Brake and encoder stand open on the back of a square servo motor. They need a lid that keeps out dust and knocks and can be taken off for service. 200,000 are needed a year.

Heights are from the motor's rear face, centred on the shaft:

- Motor body: 96 mm square with 5 mm corner chamfers.
- Fixing points: four M6 threads on a 115 mm circle, on the diagonals. Cap heads are 10 mm across.
- Brake: 70 mm across, 18 mm high, screw heads to 22 mm. A ring round its foot is 80 mm across and 3 mm high.
- Encoder: 36 mm across, top at 27 mm.
- Two leads leave on one flat side, 9 and 22 mm up, through a rubber grommet. It is 15 mm wide at the motor's face, 12 mm at its top and 27 mm high, and is put in with the leads already through it.
- Room: 98 mm square, 36 mm high.
- The brake gives off 8 W.

Dust, knocks and 8 W of heat point to a thin metal cup. Die-cast A380 suits 200,000 a year and needs only tumbling afterwards.

The cup is 32 mm high and 29.5 mm deep inside, which leaves 2.5 mm over the encoder. Its walls are about 2.5 mm thick at the rim. A 5 mm flange follows the motor's square outline and takes the four screws.

The cup's corners are cut off much further than the motor's. The cut face lies 50 mm from the axis and the screws at 57.5 mm, so a 10 mm head has about 2 mm beside it.

The notch for the grommet is open at the rim and narrows upward. The grommet, with its leads already through it, slides in from the open side, and the motor's face closes the notch. Walls have 1° of draft outside and 1.5° inside.

The part in build123d (millimetres):

```python
"""Motor cover. Rim on z = 0; it shuts in brake and encoder."""

import math
from build123d import *

def polar(radius, angle, about=(0, 0)):
    return about[0] + radius * math.cos(math.radians(angle)), about[1] + radius * math.sin(math.radians(angle))


def circle_of(d, count, first=0, about=(0, 0)):
    return [polar(d / 2, first + k * 360 / count, about) for k in range(count)]


def swung(x, y, angle):
    return polar(y, angle + 90, polar(x, angle))


CLEAR = {3: 3.4, 4: 4.5, 5: 5.5, 6: 6.6, 8: 9}  # ISO 273 medium
DRAFT = 1.5
MOTOR_SQ, MOTOR_CORNER, MOTOR_L, MOTOR_SCREWS = 96, 5, 94, circle_of(115, 4, 45)
LEAD_NOTCH_H = 27
SHIELD_T = 5
HOUSING_L = 52
MOTOR_BACK = -2 * SHIELD_T - HOUSING_L


def outline(*corners):
    """A face through corners (x, y) or (x, y, radius)."""
    face = Face(Wire.make_polygon([corner[:2] for corner in corners]))
    for corner in corners:
        if len(corner) > 2 and corner[2]:
            face = face.fillet_2d(corner[2], [face.vertices().sort_by_distance((*corner[:2], 0))[0]])
    return face


def disc(d, at=(0, 0)):
    return Face(Wire.make_circle(d / 2, Plane((*at, 0))))


def prism(face, z0, z1, lean=0):
    """The face at z0, drawn to z1; its sides lean in by that angle on the way."""
    solid = Solid.extrude(Pos(0, 0, z0) * face, (0, 0, z1 - z0))
    if lean:
        sides = [side for side in solid.faces() if abs(side.normal_at().Z) < 0.5]
        solid = solid.draft(sides, Plane((0, 0, z0), z_dir=(0, 0, z1 - z0)), lean)
    return solid


def prism_x(face, x0, x1, lean=0):
    """The same along x, from a face drawn in y and z."""
    return Plane.YZ.location * prism(face, x0, x1, lean)


def rod(d, z0, z1, at=(0, 0), lean=0):
    return prism(disc(d, at), z0, z1, lean)


def cut(*shapes):
    add(shapes, mode=Mode.SUBTRACT)


def chamfered_square(half, corner):
    return [swung(x, y, angle) for angle in range(0, 360, 90) for x, y in ((half, corner - half), (half, half - corner))]


def motor_outline():
    return outline(*chamfered_square(MOTOR_SQ / 2, MOTOR_CORNER))


def motor_cover_outside():
    with BuildPart() as outside:
        add(prism(motor_outline(), 0, SHIELD_T, 1))
        cup = prism(outline(*[(x, y, 8) for x, y in chamfered_square(MOTOR_SQ / 2 - 0.5, 24)]), 0, MOTOR_L + MOTOR_BACK, 1)
        add(cup.fillet(3, cup.edges().group_by(Axis.Z)[-1]))
    return outside.solid()


def lead_notch(grow=0):
    return outline((-7.5 - grow, 0), (7.5 + grow, 0), (6 + grow, LEAD_NOTCH_H + grow, 3), (-6 - grow, LEAD_NOTCH_H + grow, 3))


with BuildPart() as cup:
    add(motor_cover_outside())
    room = prism(outline(*[(x, y, 6) for x, y in chamfered_square(MOTOR_SQ / 2 - 3, 22.5)]), 0, MOTOR_L + MOTOR_BACK - 2.5, DRAFT)
    cut(room.fillet(1, room.edges().group_by(Axis.Z)[-1]), prism_x(lead_notch(), 40, 50), *[rod(CLEAR[6], SHIELD_T, 0, at, -3) for at in MOTOR_SCREWS])

result = cup.part
```
